The rear of a robot's base is an opening 890 mm wide and 195 mm high, framed by 25 mm slotted bars. It has to be closed so that balls and fingers stay out while the wiring inside can still be seen. With the opening's centre as datum, the upper and lower bars' slots run at ±110 mm. Frame screws sit in these slots at 0 and ±315 mm across, and nothing else can be fixed there. Number signs up to 134 mm high are stuck on the outside. The competition's size limit leaves 6 mm behind the bars' faces, fixings included. Other robots bump into it, every gram counts, and one is needed a year.

Seeing through it and surviving bumps point to polycarbonate. At one a year, a flat sheet cut on a CNC router needs no tool of its own; a laser would char polycarbonate's edges. I take 1.5 mm: with 2.75 mm screw heads it stands 4.25 mm behind the bars, inside the 6 mm allowed.

The pane is 896 x 201 mm, so it laps the frame by only 3 mm all round. Eight ears, 22 mm wide, reach out over the upper and lower bars, where M5 screws hold in slot nuts. Covering the bars completely would add about 80 g.

The ears are at ±150 and ±400 mm, clear of the frame screws at 0 and ±315 mm. They end level with the bars' outer edges, so nothing stands above or below the frame.

Corners, including those at the roots of the ears, are rounded to 3 mm, as a sharp notch in polycarbonate can start a crack. The pane itself has no holes, which leaves it flat for the signs.

The model, in FreeCAD:

```python
"""Rear panel. x runs across from the opening's centre, y up from the ground; the opening's centre lies at y = 192.5."""

import FreeCAD as App
import Part
from FreeCAD import Vector

BAR = 25
HALF = BAR / 2
CLEAR = {3: 3.4, 4: 4.5, 5: 5.5, 6: 6.6}  # clearance holes, by thread
BASE_Y = 470
LOW_Z, TOP_Z = 82.5, 302.5  # middles of the lower and upper rails
PANEL_T = 1.5
PANEL_LAP = 3
PANEL_EAR = 22

INSIDE_Y = BASE_Y - BAR
PANEL_Y = INSIDE_Y + PANEL_LAP
PANEL_Z = (LOW_Z + HALF - PANEL_LAP, TOP_Z - HALF + PANEL_LAP)
REAR_PANEL_SCREWS = [(y, z) for y in (-400, -150, 150, 400) for z in (LOW_Z, TOP_Z)]


def eared_panel(u0, u1, v0, v1, screws):
    """A pane that fills an opening of the frame, with an ear that reaches out to each screw."""
    panel = Part.makeBox(u1 - u0, v1 - v0, PANEL_T, Vector(u0, v0, 0))
    ears = []
    for u, v in screws:
        width, height = (PANEL_EAR, BAR) if u0 < u < u1 else (BAR, PANEL_EAR)
        ears.append(Part.makeBox(width, height, PANEL_T, Vector(u - width / 2, v - height / 2, 0)))
    panel = panel.multiFuse(ears).removeSplitter()
    corners = [e for e in panel.Edges if e.BoundBox.ZLength > PANEL_T / 2]
    panel = panel.makeFillet(3, corners)
    holes = [Part.makeCylinder(CLEAR[5] / 2, PANEL_T + 2, Vector(u, v, -1)) for u, v in screws]
    return panel.cut(holes)


result = eared_panel(-PANEL_Y, PANEL_Y, *PANEL_Z, REAR_PANEL_SCREWS)
Part.show(result)
```
